- Drives the rotor gear of a small quadcopter from a brushed motor. Heights are from the motor's front face.
- Mating gear: acetal, 67 teeth, module 0.4, 20° pressure angle, profile shift −0.3. Its teeth lie from 1.9 to 4.9 mm; its axis is 16.05 mm away.
- Motor shaft: 1.5 mm, ending at 5.9 mm. A straight knurl, 1.59 mm over its crests, runs from 1.9 to 5.4 mm.
- The motor's bearing boss is 5 mm across and 1.2 mm high.
- Once on the shaft, it must pass through a 6.8 mm hole.
- Duty: 5.5 mNm at up to 30,000 rpm, dry, beside a hot motor.
- Quantity: 200,000 a year.

The centre distance and module leave 13 teeth: 0.4 × (13 + 67) / 2 = 16 mm, plus 0.05 mm of play. Thirteen standard teeth would be undercut at 20°. A profile shift of +0.3 is above the 0.24 needed to avoid that, and it balances the gear's −0.3. The tips then measure 6.24 mm and pass the 6.8 mm hole.

Free-cutting brass runs well against acetal and carries heat away from the mesh. The blank is drilled and parted off bar, then hobbed. The teeth run the full length, so the hob passes straight through.

At 4 mm long, the pinion sits from 1.6 to 5.6 mm. It clears the motor's boss and overlaps the gear at both ends. The 1.5 mm bore presses over the knurl, with a short lead-in at the end that meets the shaft first. About 1.5 mm of brass remains between bore and tooth root.

The part in FreeCAD (millimetres):

```python
"""Pinion. Its end toward the motor is at z = 0, which is 1.6 mm above the motor's front face."""

import math
import FreeCAD as App
import Part
from FreeCAD import Vector

MODULE = 0.4
PINION_TEETH = 13
SHIFT = 0.3
BACKLASH = 0.05
PINION_L = 4
PINION_BORE = 1.5


def turned(points):
    """A solid of revolution about z, from (radius, height) points."""
    outline = Part.makePolygon([Vector(r, 0, z) for r, z in points + points[:1]])
    return Part.Face(outline).revolve(Vector(0, 0, 0), Vector(0, 0, 1), 360)


def teeth(count, shift):
    """The outline of an involute gear of 20 degrees, with a tooth on +x."""
    angle, pitch = math.radians(20), MODULE * count / 2
    base, tip, root = pitch * math.cos(angle), pitch + MODULE * (1 + shift), pitch - MODULE * (1.25 - shift)
    foot = max(base, root)
    middle = (foot + tip) / 2

    def involute(a):
        return math.tan(a) - a

    def half(r):
        return (math.pi / 2 + 2 * shift * math.tan(angle)) / count - BACKLASH / 2 / pitch + involute(angle) - involute(math.acos(min(base / r, 1)))

    def point(r, k, way):
        a = 2 * math.pi * k / count + way * half(r)
        return Vector(r * math.cos(a), r * math.sin(a), 0)

    edges = []
    for k in range(count):
        if foot > root:
            edges.append(Part.LineSegment(point(root, k, -1), point(foot, k, -1)).toShape())
        edges.append(Part.Arc(point(foot, k, -1), point(middle, k, -1), point(tip, k, -1)).toShape())
        edges.append(Part.Arc(point(tip, k, -1), point(tip, k, 0), point(tip, k, 1)).toShape())
        edges.append(Part.Arc(point(tip, k, 1), point(middle, k, 1), point(foot, k, 1)).toShape())
        if foot > root:
            edges.append(Part.LineSegment(point(foot, k, 1), point(root, k, 1)).toShape())
        edges.append(Part.Arc(point(root, k, 1), point(root, k + 0.5, 0), point(root, k + 1, -1)).toShape())
    return Part.Face(Part.Wire(edges))


pinion = teeth(PINION_TEETH, SHIFT).extrude(Vector(0, 0, PINION_L))
pinion = pinion.cut(turned([(0, 0), (PINION_BORE / 2 + 0.25, 0), (PINION_BORE / 2, 0.25), (PINION_BORE / 2, PINION_L), (0, PINION_L)]))

result = pinion
Part.show(result)
```
